Between the head block of a pneumatic marking pin and its cartridge sits a part that both holds the cartridge and brings it air. Datum: the pin's axis on the cartridge side.

- Behind: a block 63.5 mm wide and 101.6 mm high, with M5 threads at ±22, ±42 and 4 mm dowels at (-10, 42) and (10, -42).
- In front: the cartridge, 57 mm across. Its spigot is 29.96 mm in diameter and 3 mm long, with a central air hole; M4 threads at ±15, ±15 lie in the face round it. A 7 x 1.5 mm O-ring seals the spigot's end.
- On the edge at x -31.75: a solenoid valve with its port at y -28, 8 mm behind the front face, and M3 screws 8 mm either side of it.
- Air up to 6.2 bar, pulsed; recoil 50 N.
- The way from valve to pin should be short and have no hose.

Drilling the air passage inside the plate removes the hose and keeps the dead volume small. I make the flange from 12.7 mm 6061, to the block's outline, and drill three 4.2 mm holes: in from the valve, up the middle from the lower edge, and out to the cartridge. The cross holes lie 8 mm deep, which leaves 2.6 mm of metal behind them.

The upright hole opens at the lower edge. A 5 mm ball expander closes it, pressed against a shoulder; at 6.2 bar the air pushes on it with only 12 N. I ream its hole to 5.05 mm, and anything from 5.0 to 5.1 mm will do: an expander must slip in to the shoulder before its ball spreads it. A dowel's press fit, 4.98 mm, would be 0.02 mm too tight for that.

A bored register, 30 mm wide and 3.1 mm deep, centres the cartridge. The O-ring's pocket adds 1.1 mm, so the 1.5 mm cord is squeezed to 1.2 mm, by 20%.

Cartridge screws enter from the back and block screws from the front, all with sunk heads. The cartridge therefore goes on first.

CAD program (FreeCAD, mm):

```python
"""Head flange."""

import FreeCAD as App
import Part
from FreeCAD import Vector

PX = Vector(1, 0, 0)
PY = Vector(0, 1, 0)
UP = Vector(0, 0, 1)
DOWN = Vector(0, 0, -1)
PITCH = {3: 0.5, 4: 0.7, 5: 0.8, 6: 1, 8: 1.25, 10: 1.5, 16: 2}
TAP_DRILL = {3: 2.5, 4: 3.3, 5: 4.2, 6: 5, 8: 6.8, 10: 8.5, 16: 14}
CLEARANCE = {3: 3.4, 4: 4.5, 5: 5.5, 6: 6.6, 8: 9, 10: 11}
COUNTERBORE = {3: 6, 4: 8, 5: 9.5, 6: 11, 8: 14}
LEAD_IN, DOWEL_PLAY = 0.4, 0.03


class Holes:
    def __init__(self, at, way, d, depth, tap=0, thread=0, seat_d=0, seat=0, fit=False):
        self.at, self.way, self.d, self.depth = at, way, d, depth
        self.tap, self.thread = tap, thread
        self.seat_d, self.seat = seat_d, seat
        self.fit = fit


def clearance(at, way, size, depth, seat=0):
    return Holes(at, way, CLEARANCE[size], depth, seat_d=COUNTERBORE[size] if seat else 0, seat=seat)


def tapped(at, way, size, length):
    return Holes(at, way, TAP_DRILL[size], length + 3 * PITCH[size], size, length)


def reamed(at, way, d, depth):
    return Holes(at, way, d, depth, fit=True)


def slipped(at, way, d, depth):
    """Reamed over size, so that this piece goes over its dowel by hand."""
    return reamed(at, way, d + DOWEL_PLAY, depth)


def grid(xs, ys, zs):
    return [(x, y, z) for x in xs for y in ys for z in zs]


def pair(half, middle=0):
    return [middle - half, middle + half]


HEAD_W = 63.5
HEAD_H = 101.6
FLANGE_T = 12.7
SPIGOT_D = 30
REGISTER_L = 3.1
AIR_D = 4.2
PORT_Y = -28
PORT_PLUG_D, PORT_PLUG_L, PORT_PLUG_SUNK = 5, 5.5, 0.5  # an expander on a shoulder closes the riser's mouth
PORT_PLUG_PLAY = 0.05  # the expander slips in before its ball spreads it; 0 to 0.1 will do
FLANGE_SCREWS, FLANGE_DOWELS = [(x, y) for x in pair(22) for y in pair(42)], [(-10, 42), (10, -42)]
VALVE_SCREWS = pair(8)
FLANGE_HOLES = dict(
    block=clearance([(x, y, 0) for x, y in FLANGE_SCREWS], DOWN, 5, FLANGE_T, 5.5),
    dowels=slipped([(x, y, -FLANGE_T) for x, y in FLANGE_DOWELS], UP, 4, 7),
    cartridge=clearance(grid(pair(15), pair(15), [-FLANGE_T]), UP, 4, FLANGE_T, 4.5),
    register=reamed([(0, 0, 0)], DOWN, SPIGOT_D, REGISTER_L),
    seal=Holes([(0, 0, -REGISTER_L)], DOWN, 10, 1.1),
    outlet=Holes([(0, 0, -REGISTER_L)], DOWN, AIR_D, 6.4),
    riser=Holes([(0, -HEAD_H / 2, -8)], PY, AIR_D, HEAD_H / 2),
    plug=reamed([(0, -HEAD_H / 2, -8)], PY, PORT_PLUG_D + PORT_PLUG_PLAY, PORT_PLUG_SUNK + PORT_PLUG_L),
    inlet=Holes([(-HEAD_W / 2, PORT_Y, -8)], PX, AIR_D, HEAD_W / 2),
    valve=tapped(grid([-HEAD_W / 2], [PORT_Y + s for s in VALVE_SCREWS], [-8]), PX, 3, 7))


def bore(p, way, d, depth):
    """A cylinder that goes in from p, with its base at the bottom of the hole."""
    return Part.makeCylinder(d / 2, depth, p + way * depth, way * -1)


def drill(part, table):
    """Cuts a table of holes into the part."""
    for h in table.values():
        for at in h.at:
            p = Vector(*at)
            part = part.cut(bore(p, h.way, h.d, h.depth))
            if h.seat:
                part = part.cut(bore(p, h.way, h.seat_d, h.seat))
            if h.tap:
                part = part.cut(bore(p, h.way, h.tap, h.thread))
            if h.fit:
                part = part.cut(Part.makeCone(h.d / 2, h.d / 2 + LEAD_IN, LEAD_IN, p + h.way * LEAD_IN, h.way * -1))
    return part


flange = Part.makeBox(HEAD_W, HEAD_H, FLANGE_T, Vector(-HEAD_W / 2, -HEAD_H / 2, -FLANGE_T))
flange = drill(flange, FLANGE_HOLES)

result = flange
Part.show(result)
```
